The fixed core of an outrunner motor that drives a 10-inch propeller.

- Datum: the arm's top face, z = 0, on the motor's axis.
- Four M3 screws come up through the arm on a 19 mm circle and reach 5 mm above it.
- Two bearings, 5 x 11 x 5 mm, lie at z = 3 to 8 and 19.5 to 24.5.
- Below the lower bearing, a 7 mm washer and a screw head turn with the shaft.
- The wound stator has a 13.5 mm bore and stands from z = 10.5 to 25.5. Its windings fill the space outside a radius of 9 mm from z = 7.5 up.
- The rotor's flange turns from z = 24.9 up.
- The rotor's rim turns from z = 8 up. Three 2.8 mm leads, 8.6 mm wide side by side, pass under it along the arm, between two of the screws.
- Loads: 33 N upward through the lower bearing, and 0.64 N m from the stator.
- -10 to 35 °C outside, warmer within.
- 8,000 a year.

Bearings and stator must share one axis, so the base is turned and bored from 6061 bar. Aluminium also carries the stator's heat down to the foot.

The tube has 10.99 mm seats for a light press on the 11 mm bearings, and a 9.5 mm bore between them. Aluminium grows more than steel, and some 80 °C of warming takes up that 0.01 mm, so the outer rings go in with retaining compound. The lower of the two shoulders this leaves takes the propeller's 33 N. Outside, the tube is 13.46 mm, which gives the stator a thin line of adhesive, and a 15 mm neck stops it at z = 10.5. The tube ends at 24.5, 0.4 mm under the rotor's flange.

The foot is 24.6 mm across and 6 mm high, so the screws get 5 mm of thread and the windings stay clear. At 0.64 N m each screw takes 17 N sideways. Four scallops milled between the holes leave only the lugs that the threads need. The one toward the body, 9 mm wide, also lets the leads out, as the 2 mm between foot and rim is too low for them. The lower bore is open, so the turning washer and screw head run free.

The model, in CadQuery:

```python
"""Motor base. Four tapped lugs, and a tube that carries the bearings inside and the stator outside."""

import cadquery as cq

MOTOR_PCD = 19  # standard motor pattern, four M3
BASE_D, BASE_LUG_H, BASE_SCALLOP_R, BASE_SCALLOP_AT = 24.6, 6, 4.5, 12.2
BASE_NECK_D, TUBE_D, TUBE_TOP, BASE_WAIST_D = 15, 13.46, 24.5, 9.5
BEARING_W = 5
LOW_BEARING_Z = 3
BEARING_SEAT_D = 10.99
STATOR_Z = 10.5

seat, low, high = BEARING_SEAT_D / 2, LOW_BEARING_Z + BEARING_W, TUBE_TOP - BEARING_W
section = [(seat + 0.3, 0), (BASE_D / 2 - 0.3, 0), (BASE_D / 2, 0.3), (BASE_D / 2, BASE_LUG_H), (BASE_NECK_D / 2, BASE_LUG_H), (BASE_NECK_D / 2, STATOR_Z),
           (TUBE_D / 2, STATOR_Z), (TUBE_D / 2, TUBE_TOP - 0.3), (TUBE_D / 2 - 0.3, TUBE_TOP), (seat + 0.3, TUBE_TOP), (seat, TUBE_TOP - 0.3), (seat, high),
           (BASE_WAIST_D / 2, high), (BASE_WAIST_D / 2, low), (seat, low), (seat, 0.3)]
base = (
    cq.Workplane("XZ")
    .polyline(section)
    .close()
    .revolve(360, (0, 0, 0), (0, 1, 0))
    .copyWorkplane(cq.Workplane("XY"))
    .polarArray(BASE_SCALLOP_AT, 0, 360, 4)
    .circle(BASE_SCALLOP_R)
    .cutBlind(BASE_LUG_H)
    .copyWorkplane(cq.Workplane("XY"))
    .polarArray(MOTOR_PCD / 2, 45, 360, 4)
    .circle(3 / 2)
    .cutBlind(BASE_LUG_H)
)

result = base
```
